- One sheet of a servo motor's stator. A hundred make a stack 50 mm long.
- Carries the flux of twelve coils, one to a tooth, facing ten rotor poles at up to 5,000 rpm (417 Hz).
- Rotor: 31 mm across, turning inside with a 0.5 mm gap.
- Housing: aluminium, bore 54.00 mm, up to 100 °C. It must still grip the stack when hot.
- Coils are laid by a 1.3 mm needle that moves through each slot's mouth. Slot walls carry a 0.2 mm liner, in 0.25 mm of room.
- End pieces locate by three 1 mm pegs on a 51.2 mm circle, at 90°, 210° and 330°, with a tooth's middle at 0°.
- Rotor sheets, 26.2 mm over their ribs, are needed in the same number and steel.
- 2,000,000 a year.

Two million sheets a year call for a progressive die. A hundred in 50 mm makes each 0.5 mm thick, which limits eddy currents at 417 Hz. M400-50A is electrical steel of that thickness.

The bore is 32 mm for the 0.5 mm gap. The rotor's sheet is blanked from that disc first, so one strip serves both.

Outside, the sheet measures 54.09 mm. The aluminium outgrows it by about 0.05 mm at 100 °C, so some 0.04 mm of grip remains.

Teeth are 3.8 mm wide. The ring behind the slots is 1.9 mm at its thinnest, half a tooth, because each tooth's flux splits both ways. The slot's mouth is 2.3 mm: 1.8 mm for the needle and its clearance, plus 0.25 mm for the liner on each side.

Three 1.2 mm holes take the pegs. They lie behind teeth, where the ring is wider.

The model, in CadQuery:

```python
"""Stator lamination."""

from math import cos, radians, sin, sqrt
import cadquery as cq

SLOTS, STATOR_OD, STATOR_BORE = 12, 54, 32
STATOR_FIT = 0.09                                               # the housing outgrows the stack by 0.05 at 100 C
SHEET_T = 0.5
HALF_PITCH = 180 / SLOTS
TOOTH_W, TIP_T, TIP_ROOT, YOKE_IN, SLOT_R, SLOT_FLOOR_R = 3.8, 0.6, 17.05, 24.4, 0.5, 3
NEEDLE_LANE = 1.8                                               # free from the bore to the slot's floor, for a needle of 1.3
PEG_PCD = 51.2
PEG_HOLE = 1.2
PEGS = 3
LINER_ROOM = 0.25
SLOT_MOUTH = NEEDLE_LANE + 2 * LINER_ROOM                       # the liner runs under the tooth tips and out through the mouth


def polar(radius, angle):
    return radius * cos(radians(angle)), radius * sin(radians(angle))


def outline(corners):
    """A polygon through (x, y) or (x, y, radius) corners."""
    points = [c[:2] for c in corners]
    sketch = cq.Sketch().polygon([*points, points[0]])
    for x, y, radius in (c for c in corners if len(c) == 3):
        sketch = sketch.reset().vertices(cq.NearestToPointSelector((x, y, 0))).fillet(radius)
    return sketch.reset()


def from_tooth(u, v):
    """A point u out along a tooth and v beside it, seen from the slot next to that tooth, which lies along x."""
    c, s = cos(radians(HALF_PITCH)), sin(radians(HALF_PITCH))
    return u * c + v * s, v * c - u * s


def slot_corners():
    """One slot along x, from its mouth in the bore, between teeth with their tips."""
    mouth, side, start = SLOT_MOUTH / 2, TOOTH_W / 2, STATOR_BORE / 2 - 1
    lip = sqrt((STATOR_BORE / 2 + TIP_T) ** 2 - mouth ** 2)
    tip = [(start, -mouth), (lip, -mouth), (*from_tooth(TIP_ROOT, side), SLOT_R)]
    half = [*tip, (*from_tooth(YOKE_IN, side), SLOT_R)]
    return [*half, (YOKE_IN / cos(radians(HALF_PITCH)), 0, SLOT_FLOOR_R), *[(x, -y, *r) for x, y, *r in half[::-1]]]


PEG_PLACES = [polar(PEG_PCD / 2, 90 + 360 * k / PEGS) for k in range(PEGS)]


def make_stator_lamination():
    slot = cq.Workplane("XY").placeSketch(outline(slot_corners())).extrude(SHEET_T)
    lamination = (
        cq.Workplane("XY")
        .circle((STATOR_OD + STATOR_FIT) / 2)
        .circle(STATOR_BORE / 2)
        .pushPoints(PEG_PLACES)
        .circle(PEG_HOLE / 2)
        .extrude(SHEET_T)
    )
    for k in range(SLOTS):
        lamination = lamination.cut(slot.rotate((0, 0, 0), (0, 0, 1), HALF_PITCH + 360 * k / SLOTS))
    return lamination


result = make_stator_lamination()
```
